- Surrounds a mower's stop button and carries the hinge of the display lid.
- Datum: the button's axis on the hood's flat floor; y aft, z up.
- Floor: 142 wide, 2.5 thick, with holes for 2.9 mm screws from below at (±20, -35.5) and (±22, 24.5).
- Button cap: 42 across, lower edge at z 15, moves 4 down. A hand must reach it from the front with the lid shut.
- Lid: underside at z 15.4 around a 54 wide opening for the button. Two hinge tabs, x 40 to 62 on each side, reach y -43.5. They turn on 3 × 32 mm pins at y -38.5, z 13.5, which start at x 36.7. The lid opens 118°, and there its tabs rest against this part.
- The lid's outside has radius 146 about the line y 7.5, z -121; continue it.
- Room in front to y -52.5. Sun and rain. 2,000 a year.

The part is mostly shape, and its one real load comes from the open lid. It stands in the sun: an ASA moulding with 2 mm walls, open below.

Its deck lies at z 15, just under the lid's edge. It is 62 wide, so the lid overlaps it by 4 mm on each side. Toward the front it widens to 138 to carry both hinges, and its outer parts follow the lid's curve. The middle stays flat and open at the front, so a hand slides straight to the button.

The button's hole is 43 across, 0.5 mm clear all round, so the cap can dip into it. A collar 1.2 mm high keeps water on the deck from running in.

The hinge tabs sit in notches with 0.4 mm to each side. The pins press into 2.9 mm seats in the walls beside them, drilled in line after moulding, because the two sides must share one axis. The notches' front edges stop the open lid, only 6 mm from the pins' axis. A push of 20 N at the lid's far end, 180 mm away, becomes 20 × 180 / 6 = 600 N there, or 300 N a tab. Each pin then presses with 150 N on the wall at either side of its tab, over 3 × 2 mm: 25 MPa, where ASA yields at about 45. Four bosses take the screws from below, so none shows. Shallow dimples roughen the deck's front.

CAD program (CadQuery, mm):

```python
"""Console. The origin lies on the ground under the mower's rear axle; the brief's datum is at (0, -7.5, 266), with the same axes."""

import math
import cadquery as cq

AXLE_Z = 145
STOP_Y = -7.5
HINGE_Y = -46
HINGE_Z = 279.5
HINGE_SEAT, HINGE_END = 2.9, 36.7  # for 3 mm pins
RIB = 2
PIN_DRAFT = 0.6
SMALL_BOSS = 6.4
SMALL_PILOT = 2.4
SIDES = (1, -1)


def both(half):
    """A closed outline (x, y, corner radius) from its left half."""
    return [*half, *[(-x, y, r) for x, y, r in reversed(half) if x]]


def paired(*spots):
    return [(side * x, y) for x, y in spots for side in SIDES]


CHANNEL_Z = 266
LID_R = 146
LID_X = 69
LID_FRONT = -40
TAB_X0, TAB_X1, TAB_Y = 40, 62, -51
CONSOLE_Y, DECK_Z, DECK_X, DECK_REAR, STOP_WELL = -60, 281, 31, 26, 27
CONSOLE_SCREWS = paired((20, -43), (22, 17))
DIMPLE_D, DIMPLE_PITCH, DIMPLE_Y, DIMPLE_ROWS = 1.8, 3.6, -55, (13, 6)
STOP_D = 42
SEAM_DEEP = 0.5


def lean(length, degrees):
    return length * math.tan(math.radians(degrees))


def contour(plane, corners, inset=0.0):
    """The outline through corners (x, y, radius), moved inward by inset."""
    spots = [cq.Vector(x, y, 0) for x, y, _ in corners]
    ahead = spots[1:] + spots[:1]
    sense = math.copysign(1, sum(a.cross(b).z for a, b in zip(spots, ahead)))
    path = None
    for before, spot, after, (_, _, radius) in zip(spots[-1:] + spots, spots, ahead, corners):
        a, b = (spot - before).normalized(), (after - spot).normalized()
        turn = math.atan2(a.cross(b).z, a.dot(b))
        spot = spot + cq.Vector(-a.y - b.y, a.x + b.x, 0) * (sense * inset / (1 + a.dot(b)))
        radius = max(radius - inset * math.copysign(1, turn * sense), 0.3)
        reach, bulge = radius * math.tan(abs(turn) / 2), radius / math.cos(turn / 2) - radius
        start = spot - a * reach
        path = path.lineTo(start.x, start.y) if path else plane.moveTo(start.x, start.y)
        path = path.threePointArc(spot + (b - a).normalized() * bulge, spot + b * reach)
    return path.close()


def prism(corners, z0, z1, inset, draft):
    """The outline, inset at z0, drawn to z1 and narrowing on the way by the draft."""
    low = contour(cq.Workplane(origin=(0, 0, z0)), corners, inset)
    high = contour(low.workplane(offset=z1 - z0), corners, inset + lean(z1 - z0, draft))
    return high.loft(ruled=True)


def pegs(d, z0, z1, draft, spots):
    """Round pegs or holes, d across at z0, narrowing toward z1 by the draft."""
    cone = cq.Solid.makeCone(d / 2, d / 2 - lean(z1 - z0, draft), z1 - z0, cq.Vector(0, 0, z0))
    return cq.Workplane().pushPoints(spots).eachpoint(lambda place: cone.moved(place))


def drum(radius):
    return cq.Workplane("YZ", origin=(-250, 0, AXLE_Z)).circle(radius).extrude(500)


def console_body(inset=0.0):
    back, notch = LID_FRONT - 0.6, TAB_Y - 1.8
    plan = both([(DECK_X, DECK_REAR, 9), (DECK_X, back, 1), (TAB_X0 - 0.4, back, 1), (TAB_X0 - 0.4, notch, 1), (TAB_X1 + 0.4, notch, 1), (TAB_X1 + 0.4, back, 1), (LID_X, back, 1), (LID_X, CONSOLE_Y, 3)])
    floor = DECK_Z - inset
    knuckle = (
        cq.Workplane(origin=(-80, HINGE_Y, floor))
        .box(160, 40 - HINGE_Y, 310 - floor, centered=False)
        .cut(cq.Workplane("YZ", origin=(-90, HINGE_Y, HINGE_Z)).circle(5.5 - inset).extrude(180))
    )
    low = STOP_WELL + inset - 1
    high = low + lean(300 - floor, 8)
    approach = (
        cq.Workplane("XZ")
        .polyline([(-low, floor), (low, floor), (high, 300), (-high, 300)])
        .close()
        .extrude(100, both=True)
    )
    return (
        prism(plan, CHANNEL_Z - bool(inset), 300, inset, 0.6)
        .intersect(drum(LID_R - inset))
        .cut(knuckle)
        .cut(approach)
    )


def console_moulding():
    stop_hole = cq.Workplane(origin=(0, STOP_Y, DECK_Z - 3)).circle((STOP_D + 1) / 2).extrude(5)
    dimples = (
        cq.Workplane(origin=(0, DIMPLE_Y + DIMPLE_PITCH * (DIMPLE_ROWS[1] - 1) / 2, DECK_Z - SEAM_DEEP))
        .rarray(DIMPLE_PITCH, DIMPLE_PITCH, *DIMPLE_ROWS)
        .circle(DIMPLE_D / 2)
        .extrude(2 * SEAM_DEEP)
    )
    return (
        console_body()
        .cut(console_body(RIB))
        .union(pegs(STOP_D + 7, DECK_Z - 1, DECK_Z + 1.2, 10, [(0, STOP_Y)]))
        .union(pegs(SMALL_BOSS, CHANNEL_Z, DECK_Z - 1, -1, CONSOLE_SCREWS))
        .cut(pegs(SMALL_PILOT, CHANNEL_Z, DECK_Z - 2, PIN_DRAFT, CONSOLE_SCREWS))
        .cut(stop_hole)
        .cut(dimples)
    )


console = console_moulding()
for side in SIDES:
    console = console.cut(
        cq.Workplane("YZ", origin=(side * HINGE_END, HINGE_Y, HINGE_Z))
        .circle(HINGE_SEAT / 2)
        .extrude(side * (72 - HINGE_END))
    )

result = console
```
